Design the shelf that carries the battery in a driverless stacker's body; 300 a year. Measure x from the truck's centre plane, positive to the right as you look towards the mast, and y from the steering axis towards the mast.

The shelf spans the side walls, whose inner faces are at x = ±406, and meets the rear wall's frame at y 225. The battery weighs 110 kg and slides in over the rear edge on two plastic strips, 40 wide and 5 thick, centred on x −234 and x 286. An upright electrical panel bears against the shelf's front edge at y 5 and is held there at x ±110 and ±300.

Two things pass through its level. An energy chain, 66 wide and centred on x −368, moves anywhere from y 26 to the mast. Two 9 mm hoses rise at x 378, at y 103 and 135, and then lean rearwards. Dry indoor use.

The shelf has to reach both walls yet leave the chain's corner open. I laser cut it from 20 mm S235 and weld it to the walls and the rear frame.

Left of x −322 only a 16 mm wide neck remains, which ends 5 mm before the chain. If the rear frame carried nothing, the neck would see about 42 N m from the battery: on 16 x 20 mm that is 40 MPa. The battery's offset to the rear adds up to 50 MPa of shear in twist, so mild steel is still ample.

The thickness also gives the panel somewhere to screw to: four M6 threads, 15 deep, go straight into the front edge, with no brackets. Four blind M5 threads in the top hold the plastic strips.

The hoses get a slot of 130 x 26 mm, long towards the rear because they lean that way.

The model, in FreeCAD:

```python
"""Battery shelf."""

import FreeCAD as App
import Part
from FreeCAD import Vector

SIDES = (-1, 1)  # left and right
WALL_IN = 406
BODY_REAR = 245
REAR_WALL_T = 12
SHELF_T = 20
SHELF_FRONT = 5
BATTERY_X = 26
BAY_COVER_T = 8
REAR_WALL_Y = BODY_REAR - BAY_COVER_T
SHELF_REAR = REAR_WALL_Y - REAR_WALL_T
POCKET_X = -322
POCKET_FRONTS = (120, 21)
SLIDE_X = 260
SLIDE_SCREWS = (40, 190)
PANEL_SCREW_X = (-300, -110, 110, 300)
SHELF_WAY_X = 378


SLIDE_SPOTS = [(BATTERY_X + s * SLIDE_X, y) for s in SIDES for y in SLIDE_SCREWS]


def shelf(pocket):
    """The plate, its left corner open for the energy chain from y = pocket on, with threads for the electrical panel."""
    radius = 5
    reach = radius * (1 - 0.5 ** 0.5)
    arc_start = Vector(POCKET_X, pocket + radius, 0)
    arc_middle = Vector(POCKET_X - reach, pocket + reach, 0)
    arc_end = Vector(POCKET_X - radius, pocket, 0)
    sides = Part.makePolygon([
        arc_end,
        Vector(-WALL_IN, pocket, 0),
        Vector(-WALL_IN, SHELF_FRONT, 0),
        Vector(WALL_IN, SHELF_FRONT, 0),
        Vector(WALL_IN, SHELF_REAR, 0),
        Vector(POCKET_X, SHELF_REAR, 0),
        arc_start,
    ])
    corner = Part.Arc(arc_start, arc_middle, arc_end).toShape()
    plate = Part.Face(Part.Wire(sides.Edges + [corner])).extrude(Vector(0, 0, SHELF_T))
    return plate.cut([
        Part.makeCylinder(6 / 2, 15, Vector(x, SHELF_FRONT, SHELF_T / 2), Vector(0, 1, 0))
        for x in PANEL_SCREW_X
    ])


def slot(x, y, length, width):
    """An upright slot through the plate, centred on (x, y), with its length along y."""
    r = width / 2
    low, high = y - length / 2 + r, y + length / 2 - r
    a, b = Vector(x + r, low, 0), Vector(x + r, high, 0)
    c, d = Vector(x - r, high, 0), Vector(x - r, low, 0)
    wire = Part.Wire([
        Part.LineSegment(a, b).toShape(),
        Part.Arc(b, Vector(x, high + r, 0), c).toShape(),
        Part.LineSegment(c, d).toShape(),
        Part.Arc(d, Vector(x, low - r, 0), a).toShape(),
    ])
    return Part.Face(wire).extrude(Vector(0, 0, SHELF_T))


plate = shelf(POCKET_FRONTS[1])
plate = plate.cut(slot(SHELF_WAY_X, 140, 130, 26))  # for the hoses of the lowering valve
plate = plate.cut([
    Part.makeCylinder(5 / 2, 13, Vector(x, y, SHELF_T), Vector(0, 0, -1))
    for x, y in SLIDE_SPOTS
])

result = plate
Part.show(result)
```
